The pin locks a robot joint when the power fails: a spring throws it up between the teeth of a disc on the motor shaft.

- Datum: floor of the pin's guide, on its axis.
- Guide: 6 mm bore, bronze, 9 mm high, dry. Above 6 mm it is cut away on the disc's side, so that the teeth can pass. A 2 mm hole through the floor, inside the spring, lets air in under the rising pin.
- Disc: 2 mm thick, underside at 6.6 mm. It must pass freely while the pin is down.
- Spring: 3.6 mm outside, 10.5 mm free length, 0.107 N/mm, standing on the floor. It should give about 0.3 N with the pin up, and not over 0.65 N with it down.
- A solenoid's rod pushes on the pin's top; rod and plunger weigh 1.3 g and move with it. Stroke 3 mm.
- A tooth strikes the raised pin from the side with about 32 N.
- The pin must be up within roughly 10 ms, in any position of the joint.
- 3,600 a year.

Speed asks for a light pin, and the blow asks for a hard one. I turn it from 42CrMo4, harden it to 50 HRC and grind the outside to 5.95 mm, which leaves 0.05 mm of play in the guide.

The pin is 6.1 mm long, so when it is down its top lies 0.5 mm under the disc. A blind bore, 4 mm wide and 4.5 deep, takes the spring. It puts the spring at 4.5 mm with the pin down and 7.5 with it up: 6 × 0.107 = 0.64 N and 3 × 0.107 = 0.32 N.

The bore also brings the mass to 0.9 g. With the plunger that makes 2.2 g, and a mean force of 0.48 N moves it 3 mm in about 5 ms. Its weight of 0.02 N hardly matters, whichever way the joint points.

The top 1.6 mm stay solid. When the pin is up, the tooth bears partly on this end and partly on the 1 mm wall below it.

The part in build123d (millimetres):

```python
"""Brake pin."""

import math
from build123d import *

PIN_D = 6
PIN_L = 6.1
PIN_BORE = 4
PIN_DEPTH = 4.5


def corners(profile):
    """The corners of a turned profile; a third number chamfers that corner."""
    points = []
    for k, (r, z, *edge) in enumerate(profile):
        for other in (profile[k - 1], profile[(k + 1) % len(profile)]) if edge else ():
            share = edge[0] / math.dist((r, z), other[:2])
            points.append((r + (other[0] - r) * share, z + (other[1] - z) * share))
        if not edge:
            points.append((r, z))
    return points


def half_section(profile, plane=Plane.XZ):
    with BuildSketch(plane, mode=Mode.PRIVATE) as section:
        with BuildLine():
            Polyline(corners(profile), close=True)
        make_face()
    return section.sketch


def brake_pin_profile():
    r = PIN_D / 2 - 0.025
    return [(PIN_BORE / 2, 0), (r, 0, 0.2), (r, PIN_L, 0.3), (0, PIN_L), (0, PIN_DEPTH), (PIN_BORE / 2, PIN_DEPTH)]


with BuildPart() as pin:
    revolve(half_section(brake_pin_profile()), Axis.Z)

result = pin.part
```
